The piston for a double-acting gripper cylinder, bore 63 mm, 8 bar, 800 a year. It moves 100 mm between a flat floor and a flat cap that are 122 mm apart, and a rubber pad must meet each of them.

It has to carry:
- a pad on each face: 39.6 across, 3 thick, 24 bore, with a 41.6 x 1.1 flange at its foot, standing 1 mm proud;
- a double-acting seal, 63 x 53, 3.8 wide;
- a split magnet ring, 60 x 53 x 3, which must work switches outside the cylinder wall;
- a split guide band, 4.92 wide and 1.46 thick.

A 20 mm rod enters from one side, with an O-ring 4 to 6 mm from its end and an M10 thread that takes a 30 mm socket screw. That screw's head may stand up to 8 mm beyond the other face. Air enters through 3.2 mm holes right beside both stops.

With the stops 122 apart, 100 of travel and two pads 1 mm proud, the piston is 20 mm long. It is turned from 303 stainless steel, because a magnetic steel would draw the magnet's field away from the switches. The screw's preload of about 17.5 kN puts 165 MPa under its head. Annealed 303 yields at about 240 MPa and 6061-T6 aluminium at about 275, so this pressure is no reason against aluminium, which would also leave the magnet's field alone and weigh a third as much. Nothing here needs the steel, so the material should change to 6061-T6: the same 42.4 cm³ then weighs about 115 g instead of 340.

Grooves, rim and rod seat are turned in one chucking, so they run true to each other. The magnet lies in a deeper groove under the guide band, which shuts it in and saves a groove's length. The seal has its own groove, 4.5 wide.

Both ends are stepped down to 56 mm for 2.5 mm, so air can spread round the piston when it rests on a stop. Each face has a 2 mm recess with a 40 mm lip over a 42 mm groove, and the pad's flange snaps under it. The rod's pilot ends 11 mm in, leaving 7 mm of steel under the screw head.

CAD program (build123d, mm):

```python
"""Piston. Origin in the face on the rod side."""

from build123d import *

LEAD_IN = 0.5
EDGE_BREAK = 0.3
BORE = 63
PISTON_D, PISTON_L = 62.5, 20
PISTON_STEP_D, PISTON_STEP, PISTON_LAND = 56, 2.5, 1.5  # the steps let the air in at both ends
BAND_W = 5
BAND_T = 1.5
MAGNET_BORE = 53
MAGNET_W = 3
SEAL_GROOVE_D = 53
SEAL_GROOVE_W = 4.5
PAD_RECESS, PAD_LIP_D, PAD_LIP, PAD_GROOVE_D = 2, 40, 0.8, 42  # the pad's flange snaps under the lip
PISTON_PILOT = 11
BAND_AT = PISTON_STEP + PISTON_LAND
MAGNET_AT = BAND_AT + (BAND_W - MAGNET_W) / 2
SEAL_AT = BAND_AT + BAND_W + PISTON_LAND
BAND_BORE = BORE - 2 * BAND_T
ROD_D = 20
ROD_LEAD = 1
SCREW_HOLE = 11


def half_section(points):
    """A turned outline, given as (radius, z)."""
    with BuildSketch(Plane.XZ) as section:
        Polygon(*points, align=None)
    return section.sketch


def groove(outer_d, root_d, at, width):
    return [(outer_d / 2, at), (root_d / 2, at), (root_d / 2, at + width), (outer_d / 2, at + width)]


rim, step, far = PISTON_D / 2, PISTON_STEP_D / 2, PISTON_L - PISTON_STEP
recess = [(PAD_LIP_D / 2, 0), (PAD_LIP_D / 2, PAD_LIP), (PAD_GROOVE_D / 2, PAD_LIP), (PAD_GROOVE_D / 2, PAD_RECESS)]
band = groove(PISTON_D, BAND_BORE, BAND_AT, BAND_W)
outline = [(step - LEAD_IN, 0), (step, LEAD_IN), (step, PISTON_STEP), (rim - EDGE_BREAK, PISTON_STEP), (rim, PISTON_STEP + EDGE_BREAK),
           *band[:2], *groove(BAND_BORE, MAGNET_BORE, MAGNET_AT, MAGNET_W), *band[2:], *groove(PISTON_D, SEAL_GROOVE_D, SEAL_AT, SEAL_GROOVE_W),
           (rim, far - EDGE_BREAK), (rim - EDGE_BREAK, far), (step, far), (step, PISTON_L - LEAD_IN), (step - LEAD_IN, PISTON_L),
           *[(r, PISTON_L - z) for r, z in recess], (SCREW_HOLE / 2, PISTON_L - PAD_RECESS), (SCREW_HOLE / 2, PISTON_PILOT),
           (ROD_D / 2, PISTON_PILOT), (ROD_D / 2, PAD_RECESS + ROD_LEAD), (ROD_D / 2 + LEAD_IN, PAD_RECESS), *recess[::-1]]
with BuildPart() as piston:
    revolve(half_section(outline), Axis.Z)

result = piston.part
```
